Twenty-one of these cross members, 12.7 mm apart, give a rat trap's see-through tunnel its section, and 24 straight lengthwise wires of 1.1 mm are joined to their outside at about the same pitch. Each stands on a flat board 122 mm wide and must be held down on it. The opening inside must be at least 80 x 80 mm, and the roof may lie up to 95 mm above the board. Doors and levers hinge on the roof run of some of them, in bearings of 1.5 mm bore or more. The worst load is a 28 N spring pull along the tunnel on one roof run, 2 mm from a lengthwise wire. The trap is used in damp sheds; 1,050,000 are needed a year.

One wire bent to an inverted U makes the roof, both walls and two feet. It is 1.1 mm S355: thin enough to turn in the 1.5 mm bearings, the same size as the lengthwise wires so that both heat alike in resistance welding, and low enough in carbon to weld. Zinc plating follows the welding, which would burn it off.

The legs are 98 mm apart on their axes, and the roof axis is 92 mm above the board. That leaves about 97 x 91 mm clear inside. The feet turn outward by nearly 10 mm, so that staples can straddle them outside the walls.

All four bends share a 4 mm axis radius, which suits one forming tool and leaves straight wire at every crossing.

The spring's pull bends the roof run by 28 x 2 x (10.7 / 12.7)² = 40 N·mm, or about 305 MPa, below the 355 MPa yield. A third of the way between two crossings it would reach about 400 MPa, so the spring must stay beside a weld.

The part in CadQuery (millimetres):

```python
"""Hoop. z = 0 is the underside of the 16 mm board; the feet stand on its top, at z = 16."""

from math import pi
import cadquery as cq

BASE_T = 16
PITCH, MESH_R = 12.7, 4
MESH_D = 1.1
ROOF_WIRES = 8
WALL_WIRES = 7
TUNNEL_W = 98
ROOF_Z, FOOT_Z = 108, BASE_T + MESH_D / 2  # axes of a hoop's top run and of its feet
STUB = 0.7  # wire beyond the axis of the last crossing: the ends are trimmed all but flush
CORNER_PITCH = PITCH + (2 - pi / 2) * MESH_R  # one pitch, measured round a square corner
ROOF_YS = [(i - (ROOF_WIRES - 1) / 2) * PITCH for i in range(ROOF_WIRES)]
WALL_TOP = ROOF_Z - (CORNER_PITCH - (TUNNEL_W / 2 - ROOF_YS[-1]))
WALL_ZS = [WALL_TOP - i * PITCH for i in range(WALL_WIRES)]
FOOT_Y = TUNNEL_W / 2 + CORNER_PITCH - (WALL_ZS[-1] - FOOT_Z)


def hoop_path():
    y, r = TUNNEL_W / 2, MESH_R
    return (
        cq.Workplane("YZ")
        .moveTo(-(FOOT_Y + STUB), FOOT_Z)
        .lineTo(-y - r, FOOT_Z)
        .tangentArcPoint((r, r))
        .lineTo(-y, ROOF_Z - r)
        .tangentArcPoint((r, r))
        .lineTo(y - r, ROOF_Z)
        .tangentArcPoint((r, -r))
        .lineTo(y, FOOT_Z + r)
        .tangentArcPoint((r, -r))
        .lineTo(FOOT_Y + STUB, FOOT_Z)
        .wire()
    )


path = hoop_path()
d = MESH_D

result = (
    cq.Workplane("XZ", origin=(0, -(FOOT_Y + STUB), FOOT_Z))
    .circle(d / 2)
    .sweep(path)
)
```
